Three of these members tie the two sides of a small load carrier together under its floor, so 300 are needed a year. Measure across the vehicle from its middle.

- The side rails' inner faces stand at 365 mm to left and right.
- The floor lies on top and is held by M6 screws at 105 and 330 mm on both sides.
- A battery tray hangs from the underside on M6 screws at the middle and at 150 mm on both sides.
- The floor is closed from above and the tray from below, so no spanner reaches the far side of any screw.
- Upright plates 5 mm thick, notched round the member, join it at 270 mm on both sides.
- The battery's holder stands 18 mm from the member's centreline.
- In a jolt, the wheels and the load bend it upright with 250 N m.
- It is splashed with mud and water.

Seven screws must hold in a member that cannot be reached from behind. A closed tube with rivet nuts does that: 9 mm holes go through one wall only, four above and three below. The two rows are staggered, so no section is drilled in both walls.

The tube is 30 x 30 x 2 mm S235, cut to 730 mm to fit between the rails. Half its width is 15 mm, which leaves 3 mm to the battery's holder.

The weakest section is at a screw hole, with a modulus of about 1,480 mm³. There 250 N m gives 169 MPa, below the yield of 235. The holes are drilled in a jig before welding, and the nuts go in after painting.

CAD program (OpenSCAD, mm):

```openscad
// Crossmember. Own z runs to the right across the vehicle from its middle, and own x points up.

$fn = 96;
eps = 0.01;

RIGHT = 1;
LEFT = -1;
RAIL = 40;
BAR = 30;
TUBE_WALL = 2;
TUBE_INSIDE_R = 1;
RIVET_NUT_D = 9;
BODY_W = 810;
CROSS_L = BODY_W - 2 * RAIL;
FLOOR_SCREW_X = [-330, -105, 105, 330];
TRAY_SCREW_X = [-150, 0, 150];

module rounded_square(side, r) {
    offset(r = r) square(side - 2 * r, center = true);
}

// Section of stock tube.
module square_tube(side, wall = TUBE_WALL) {
    difference() {
        rounded_square(side, TUBE_INSIDE_R + wall);
        rounded_square(side - 2 * wall, TUBE_INSIDE_R);
    }
}

// Holes along one wall of a tube.
module wall_holes(side, wall, places, d) {
    for (z = places)
        translate([0, 0, z])
            rotate([0, wall * 90, 0])
                cylinder(d = d, h = side / 2 + eps);
}

above = FLOOR_SCREW_X;
below = TRAY_SCREW_X;

difference() {
    linear_extrude(height = CROSS_L, center = true) square_tube(BAR);
    wall_holes(BAR, RIGHT, above, RIVET_NUT_D);
    wall_holes(BAR, LEFT, below, RIVET_NUT_D);
}
```
